Two small ball bearings, 8 × 16 × 5 mm, stand 6 mm apart in the 16 mm bore of the cartridge that screws into a tail rotor grip, and their outer rings need something between them. The inner rings reach out to 10.6 mm diameter and must stay free, since the grip rocks on them as the blade's pitch changes, while the rotor turns at 4,275 rpm. An M3 set screw comes in through the wall, centred 4.5 mm from the inboard bearing's face, and its tip stops at the bore's surface, where it needs firm backing; the blade's pull takes another path. The product uses 48 a year.

Only the outer rings may be touched, and a set screw presses on the part from the side. A plain ring turned from 6061-T6 meets both needs.

It is 6 mm long, the distance between the bearings, and 15.9 mm outside to slip into the 16 mm bore. The 11 mm bore clears the inner rings by 0.2 mm all round. It could be wider and still seat on the outer rings, but the wall would then be thin under the screw. At 11 mm the wall is 2.45 mm, so the M3 tip stops on solid metal and doesn't dent the ring into the axle. Edges are chamfered 0.2 mm, which keeps nearly the whole face on the bearing.

CAD program (build123d, mm):

```python
"""Tail grip spacer. Bears on the outer rings alone; thick, because the lock screw stops on it."""

from build123d import *

BEARINGS = {"6205": (25, 52, 15), "6204": (20, 47, 14), "6004": (20, 42, 12), "3204": (20, 47, 20.6), "3811": (55, 72, 13),
            "NA4903": (17, 30, 14), "6902": (15, 28, 7), "6901": (12, 24, 6), "6803": (17, 26, 5), "688": (8, 16, 5)}
TAIL_GRIP = dict(d=28, seat=13, spacer=6, shim=2, washer=3.5, ramp=(40, 52), fork=46, bolt=60, end=68, flat=11, gap=10.1, bearing="688", thrust="AXK0821", screw=6,
                 thread=(23, 1, 6), flange=(27, 24, 2.5), lip=13.5, lock=(3, 6, 22.5), bore=22, floor=43.2)


def steps(start, *lands):
    """The outline of lands (diameter, where it ends) that follow each other along z from start."""
    ends = [start, *(end for _, end in lands)]
    return [point for (d, end), begin in zip(lands, ends) for point in ((d, begin), (d, end))]


def turned(outside, inside=None, edge=0.4, mode=Mode.ADD):
    """Revolves the section between two outlines of (diameter, z), with its square outer corners chamfered."""
    inside = inside or [(0, outside[0][1]), (0, outside[-1][1])]
    loop, section = [Vector(d / 2, 0, z) for d, z in [*outside, *inside[::-1]]], []
    for before, here, after in zip(loop[-1:] + loop, loop, loop[1:] + loop[:1]):
        a, b = here - before, after - here
        size = min(edge, 0.4 * a.length, 0.4 * b.length)
        square = a.normalized().cross(b.normalized()).Y < -0.99
        section += [here - a.normalized() * size, here + b.normalized() * size] if square and size and here.X else [here]
    revolve(Face(Wire.make_polygon(section)), Axis.Z, mode=mode)


bore = 11
d = BEARINGS[TAIL_GRIP["bearing"]][1] - 0.1
length = TAIL_GRIP["spacer"]
edge = 0.2

with BuildPart() as part:
    turned(steps(0, (d, length)), steps(0, (bore, length)), edge)

result = part.part
```
